- Ledge inside a machine's side wall. It carries one end of two cross bars and anchors a lift belt's idler.
- Datum: x from the front of the base; height from the ledge's middle, 12.5 mm above the base's top face; depth from the wall.
- Wall, 10 mm thick: M8 screws at x 1,005 and 1,105, and 8 mm dowels at x 892 and 1,268.
- Cross bars, 20 mm thick, stand on top at x 855 and 1,333. M8 screws enter them from below, 13 and 37 mm from the wall.
- Idler: two M8 screws from below at x 1,220 ± 22, 25 mm from the wall, pull up with 3.4 kN together.
- The bars press down with 350 N each.
- A sheet guard hangs on the inner face by M6 screws at x 959, 1,124 and 1,289.
- The base ends at x 838 and the rear guard stands at x 1,410.
- 40 a year, cycling 45 times a minute.

Screws alone would leave the idler's pull to friction, so two dowels take it. The pull acts at x 1,220, between dowels 376 mm apart, and the rear one gets 3.4 x 328/376 = 3.0 kN. Over the 50 mm² of an 8 mm dowel that is about 60 MPa.

The part is sawn from 50 x 25 mm 6061-T6 bar, 508 mm long. The 50 mm depth holds both rows of bar screws, and the 25 mm height leaves room around the dowels and the M8 threads. The length runs from x 842 to 1,350, just past each cross bar and clear of the base.

The dowel holes are reamed through wall and bearer together, and the two stay a pair. Vertical holes are 9 mm, so the cross bars can be shifted before they are tightened. The guard's M6 threads are blind, 16 mm deep. All holes but the dowels' are made in a jig.

The model, in build123d:

```python
"""Bearer."""

from build123d import *

Y = Vector(0, 1, 0)
Z = Vector(0, 0, 1)
SIDES = (-1, 1)
PITCH = {4: 0.7, 5: 0.8, 6: 1, 8: 1.25, 10: 1.5, 12: 1.75, 16: 2}
CLEAR = {4: 4.5, 5: 5.5, 6: 6.6, 8: 9, 10: 11, 12: 13.5, 16: 17.5}
LEAD_IN = 0.5
DOWEL = 8
DEPTH = 838
REAR = 1410
RIB_X = 892
LIFT_X = 1220
IDLER_PULLS = (-22, 22)
CAVITY_X = 1094
CHEEK_HALF = 229
BEARER_X, BEARER, BEARER_SCREWS, BEARER_DOWELS, CAVITY_BAR, CAVITY_BAR_SCREWS = (842, 1350), (50, 25), (1005, 1105), (RIB_X, 1268), 20, (13, 37)
PAN_MID = (DEPTH + REAR) / 2
NIP_GUARD_SCREWS = (-165, 0, 165)
CUT, LOW = Mode.SUBTRACT, (Align.CENTER, Align.CENTER, Align.MIN)


def box(x, y, z, mode=Mode.ADD):
    """A block between pairs of limits; a single number is a width about zero."""
    spans = [sorted(v) if isinstance(v, (tuple, list)) else (-v / 2, v / 2) for v in (x, y, z)]
    with Locations(tuple((a + b) / 2 for a, b in spans)):
        Box(*(b - a for a, b in spans), mode=mode)


def holes(d, points, way=Z, depth=None):
    """Holes from these points along way, right through if no depth is given."""
    with Locations(*(Plane(Vector(p) - way * (0 if depth else 300), z_dir=way) for p in points)):
        Cylinder(d / 2, depth or 600, align=LOW, mode=CUT)


def blind_threads(size, points, way, depth):
    """Tapped holes, drilled three pitches deeper."""
    holes(size, points, way, depth)
    holes(size - PITCH[size], points, way, depth + 3 * PITCH[size])


def seats(d, points, way, depth):
    """H7 holes from these points along way, each with a lead-in at its mouth."""
    holes(d, points, way, depth)
    with Locations(*(Plane(Vector(p), z_dir=way) for p in points)):
        Cone(d / 2 + LEAD_IN, d / 2, LEAD_IN, align=LOW, mode=CUT)


def plate_seats(d, points, thickness, way=Z):
    """The same right through, with a lead-in at both faces."""
    seats(d, points, way, thickness)
    seats(d, [Vector(p) + way * thickness for p in points], -way, thickness)


CAVITY_BAR_X = [CAVITY_X + s * (CHEEK_HALF + CAVITY_BAR / 2) for s in SIDES]

with BuildPart() as bearer:
    box(BEARER_X, BEARER[1], (0, BEARER[0]))
    holes(8, [(x, 0) for x in BEARER_SCREWS])
    plate_seats(DOWEL, [(x, 0) for x in BEARER_DOWELS], BEARER[0])
    holes(CLEAR[8], [(x, 0, off) for x in CAVITY_BAR_X for off in CAVITY_BAR_SCREWS], Y)
    holes(CLEAR[8], [(LIFT_X + x, 0, BEARER[0] / 2) for x in IDLER_PULLS], Y)
    blind_threads(6, [(PAN_MID + x, 0, BEARER[0]) for x in NIP_GUARD_SCREWS], -Z, 16)

result = bearer.part
```
